When a mitre saw's head is up, this part covers the blade below the fixed hood; as the head drops, a link swings it open by about 106°. Datum: the blade's centre; x forward, z up, sideways from the blade's plane.

- Blade: 255 mm. The user must see the cut line through the part.
- Hood: radius 139, 44 wide, ending 12 below the datum; screw heads on its left reach 27.6. The front one, at (67, 6), must be reached with the guard closed.
- Bumper: rubber, under the hood's rear, x = −154 to −132, 36.7 wide, underside 24.4 below the datum. The rim's rear end meets it when the guard closes.
- Pivot: x = 6, z = 28, on the left: a 12 mm bush between faces 29.2 and 37.6 from the blade's plane. A return spring of 28.8 mm inside diameter lies round the pivot.
- From the pivot: link screw at (23, 7), roller screw at (−134, −62), both M6, seated 42.3 to the left.
- On the right, gear case and handle mounts fill the swept space up to 87 from the pivot.
- Chips, knocks. 20,000 a year.

The user looks through this part while chips hit it, so it is moulded in clear polycarbonate, with a slide that forms the channel for the blade.

It is a deep channel, 63 mm wide outside, with a rim of 152.5 mm radius and 2.5 mm wall. The rim's inside passes 9.5 mm below the teeth. The left wall's inside stays about 1 mm off the screw heads on the hood as the guard turns.

The left wall runs up to the pivot. The right wall is cut away inside 92 mm from the pivot, to pass the gear case and handle mounts, yet still covers the teeth.

The hub is 8.1 mm long on an 8.4 mm bush, which leaves 0.3 mm to turn freely. Outside it a 25 mm round carries the spring. Two bosses are tapped M6 for the link and roller screws, and thin ribs stiffen the left wall.

The model, in CadQuery:

```python
"""Lower guard. The origin is the head's hinge: the blade's centre lies at x = 260, z = -33, its plane is y = 0, and left is -y."""

from math import atan2, cos, degrees, radians, sin, tan
import cadquery as cq

SKIN = 2.5
LINK_Y = -42.3
SHOULDER_THREAD = 13
HOOD_W = 22
PLATE_T, PLATE_SCREWS = 1.9, [(327, -27), (184, 3)]
GUARD_AT, GUARD_STUD, ROLLER_AT = (266, -5), (289, 2), (132, -67)
GUARD_CENTRE = (259, -20)
GUARD_R = 152.5
GUARD_W = 31.5
CAP_Y = -37.6
SEAT_H = 5.3
GUARD_FLOAT = 0.3
ARBOR_R = 12.5
GUARD_OPEN_R, RIM_END = 92, -57.5  # the far wall covers the teeth down to this radius; the rim ends short of the walls


def polar(r, angle, about=(0, 0)):
    return about[0] + r * cos(radians(angle)), about[1] + r * sin(radians(angle))


def outline(points, y, inset=0):
    """A polygon (x, z) at y, drawn in by the inset; a third number rounds that corner."""
    turn = sum(p[0] * q[1] - q[0] * p[1] for p, q in zip(points, points[1:] + points[:1]))
    corners = []
    for p, q, n in zip(points[-1:] + points[:-1], points, points[1:] + points[:1]):
        a = atan2(q[1] - p[1], q[0] - p[0])
        b = atan2(n[1] - q[1], n[0] - q[0])
        s = (inset if turn > 0 else -inset) / (1 + cos(a - b))
        corners.append(cq.Vector(q[0] - s * (sin(a) + sin(b)), y, q[1] + s * (cos(a) + cos(b))))
    face = cq.Face.makeFromWires(cq.Wire.makePolygon(corners, close=True))
    for point, corner in zip(points, corners):
        if len(point) > 2:
            vertex = min(face.Vertices(), key=lambda v: (v.Center() - corner).Length)
            face = face.fillet2D(point[2] - inset, [vertex])
    return face.outerWire()


def bar(p, q, width):
    a = degrees(atan2(q[1] - p[1], q[0] - p[0]))
    return [polar(width / 2, a + turn, end) for end, turn in ((p, 90), (p, -90), (q, -90), (q, 90))]


def prism(points, a, b, draft=1):
    """The polygon (x, z) from y = a to y = b, narrowing toward b."""
    inset = abs(b - a) * tan(radians(draft))
    return cq.Workplane(obj=cq.Solid.makeLoft([outline(points, a), outline(points, b, inset)], True))


def disc(r, at, a, b, draft=1):
    """A round from y = a to y = b, narrowing toward b; a negative draft widens it."""
    length = abs(b - a)
    way = cq.Vector(0, 1 if b > a else -1, 0)
    return cq.Workplane(
        obj=cq.Solid.makeCone(r, r - length * tan(radians(draft)), length, cq.Vector(at[0], a, at[1]), way)
    )


def ring(r0, r1, at, a, b, draft=1):
    return disc(r1, at, a, b, draft).cut(disc(r0, at, a, b, -draft))


GUARD_EDGE = [(420, -32), (365, -34), (341, -21), (296, 10), (266, 10), (237, 4), (195, -55), (117, -53.4, 6), (100, -63)]
SEAT_Y = -HOOD_W - PLATE_T - SEAT_H


def guard_channel():
    """The room between the guard's walls; it opens upward."""
    x, z = GUARD_CENTRE
    r = GUARD_R - SKIN
    span = (
        cq.Workplane("XZ")
        .moveTo(x + r, 60)
        .lineTo(x + r, z)
        .threePointArc((x, z - r), (x - r, z))
        .lineTo(x - r, 60)
        .close()
        .extrude(60, both=True)
    )
    rim_end = cq.Workplane("XZ").moveTo(112.5, (60 + RIM_END) / 2).rect(25, 60 - RIM_END).extrude(60, both=True)
    top, bottom = 29.8, 29.8 - 240 * tan(radians(0.52))
    room = (
        cq.Workplane("YZ")
        .polyline([(-top, 60), (top, 60), (bottom, -180), (-bottom, -180)])
        .close()
        .extrude(500)
        .intersect(span.union(rim_end))
    )
    # a square land behind the hub
    land = (
        cq.Workplane("XZ")
        .moveTo(GUARD_AT[0], (GUARD_AT[1] - 15 + 59) / 2)
        .rect(30, 59 - (GUARD_AT[1] - 15))
        .extrude(GUARD_FLOAT / 2 - SEAT_Y)
    )
    return room.union(land)


def make_lower_guard():
    # one wall with its half of the rim
    rim = disc(GUARD_R, GUARD_CENTRE, 0, -GUARD_W, 0.8)
    for a in range(-162, -10, 12):
        tooth = [polar(GUARD_R + dr, a + da, GUARD_CENTRE) for dr, da in ((-5, -3.5), (5, -3.5), (5, 3.5), (-5, 3.5))]
        rim = rim.union(
            disc(GUARD_R + 1.2, GUARD_CENTRE, 0, -GUARD_W, 0.8).intersect(prism(tooth, 0, -GUARD_W, 0.8))
        )
    half = rim.intersect(prism([*GUARD_EDGE, (100, -200), (420, -200)], 0, -GUARD_W, 0.8))

    far = half.mirror("XZ").cut(disc(GUARD_OPEN_R, GUARD_AT, 0, GUARD_W, -0.8))
    guard = half.union(disc(29.5, GUARD_AT, 0, -GUARD_W, 0.8)).union(far).cut(guard_channel())

    # ribs
    foot, crest = -GUARD_W + 0.5, -GUARD_W - 2
    wedge = [GUARD_AT, polar(200, -144, GUARD_AT), polar(200, -22, GUARD_AT)]
    ribs = ring(86.2, 87.8, GUARD_AT, foot, crest, 3).intersect(prism(wedge, foot, crest, 3))
    ribs = ribs.union(ring(27.2, 28.8, GUARD_AT, foot, crest, 3))
    for a, r in ((-58, 104), (-88, 110), (-118, 112), (-144, 87)):
        ribs = ribs.union(prism(bar(polar(28, a, GUARD_AT), polar(r, a, GUARD_AT), 1.6), foot, crest, 3))
    guard = guard.union(ribs)

    # marks
    for a in (-32, -68, -94, -120):
        mark = [polar(r, a + da, GUARD_AT) for r, da in ((110, 0), (116, -5), (117, -17), (124, -21), (122, -3))]
        guard = guard.cut(prism(mark, -GUARD_W - 1, -GUARD_W + 0.6, 5))

    # hub and bosses
    guard = (
        guard.union(disc(ARBOR_R, GUARD_AT, foot, CAP_Y + GUARD_FLOAT / 2))
        .cut(ring(8.2, ARBOR_R - 2, GUARD_AT, CAP_Y, -GUARD_W))
        .union(disc(5.5, GUARD_STUD, foot, LINK_Y))
        .union(disc(6.2, ROLLER_AT, foot, LINK_Y))
        .cut(disc(6.17, GUARD_AT, CAP_Y, -25, 0.5))
        .cut(disc(5.6, PLATE_SCREWS[0], -GUARD_W - 3, -25, 2))  # lets a screwdriver through to the hood's front screw
    )

    threads = (
        cq.Workplane("XZ", origin=(0, LINK_Y, 0))
        .pushPoints([GUARD_STUD, ROLLER_AT])
        .circle(6 / 2)
        .extrude(-(SHOULDER_THREAD + 2.8))
    )
    return guard.cut(threads)


result = make_lower_guard()
```
